Please design the cover that keeps gear grease off the holding brakes in our exoskeleton's leg drives. A greasy brake would let a standing wearer sink.

The brake is a drum 56 mm across and 14.5 mm high. It stands on the housing wall, z = 0, inside the thin cup of a strain-wave reducer, which flexes but doesn't turn. Three M3 screws on a 50 mm circle run right through the brake into the wall, which is 4 mm thick and tapped through, with the motor's winding 1 mm behind it; their length is open. The brake's leads leave at its foot through a slot in the wall, 7 mm wide and 2 mm deep, which is potted before the cover goes on. The smallest cup is 62.6 mm inside. The wave generator's hub, 30 mm across, enters the brake's end at up to 3,500 rpm, and its wide disc begins at z = 20. A 30 × 37 × 4 shaft seal is available for that hub. The cover carries no load beyond the seal's. There are six such drives in a machine and 72 covers a year.

Only 3.3 mm is free round the brake and 5.5 mm above it, so the cover must be thin and true to the axis. I turn it from 6061 bar, drill it in a jig and anodise it.

- It is a cup with a 56.04 mm bore that centres on the brake itself. Its walls are 1.5 mm, so it is 59 mm across and clears the reducer's cup by 1.8 mm.
- The seal sits in a 37 mm bore inside a raised collar. It goes in from the brake side and is trapped between the brake's end and a 0.8 mm lip.
- The collar tops out at z = 19.3, 0.7 mm short of the turning disc. The screw heads end at z = 19.
- The brake's own three screws, made longer, hold the cover too, so it needs no others.
- The rim stops 0.2 mm above the wall. Sealant fills that gap and beds the screw heads.

The seal runs at π × 0.030 × 3,500 / 60 = 5.5 m/s.

CAD program (CadQuery, mm):

```python
"""Brake cover. It keeps the reducer's grease off the brake: its seal runs on the wave generator's hub, and its lip and screw heads are bedded in sealant."""

import cadquery as cq

LEAD_IN = 0.5
FIT = 0.04

CLEARANCE = {3: 3.4, 3.5: 3.9, 4: 4.5, 5: 5.5, 6: 6.6, 8: 9}

BRAKE_D = 56
BRAKE_T = 14.5
BRAKE_PCD = 50
BRAKE_COVER_T = 1.5
HUB_SEAL_D = 37
HUB_SEAL_T = 4


def brake_cover_blank():
    r, outside, seal = (BRAKE_D + FIT) / 2, BRAKE_D / 2 + BRAKE_COVER_T, HUB_SEAL_D / 2
    lip, face, shoulder = 0.2, BRAKE_T + BRAKE_COVER_T, BRAKE_T + HUB_SEAL_T
    profile = [
        (r + 0.3, lip),
        (outside, lip),
        (outside, face),
        (seal + 2, face),
        (seal + 2, shoulder + 0.8),
        (seal - 2, shoulder + 0.8),
        (seal - 2, shoulder),
        (seal, shoulder),
        (seal, BRAKE_T + LEAD_IN),
        (seal + LEAD_IN, BRAKE_T),
        (r, BRAKE_T),
        (r, lip + 0.3),
    ]
    return cq.Workplane("XZ").polyline(profile).close().revolve(360, (0, 0, 0), (0, 1, 0))


screw_holes = (
    cq.Workplane("XY")
    .polarArray(BRAKE_PCD / 2, 0, 360, 3)
    .circle(CLEARANCE[3] / 2)
    .extrude(BRAKE_T + BRAKE_COVER_T)
)

cover = brake_cover_blank().cut(screw_holes)

result = cover
```
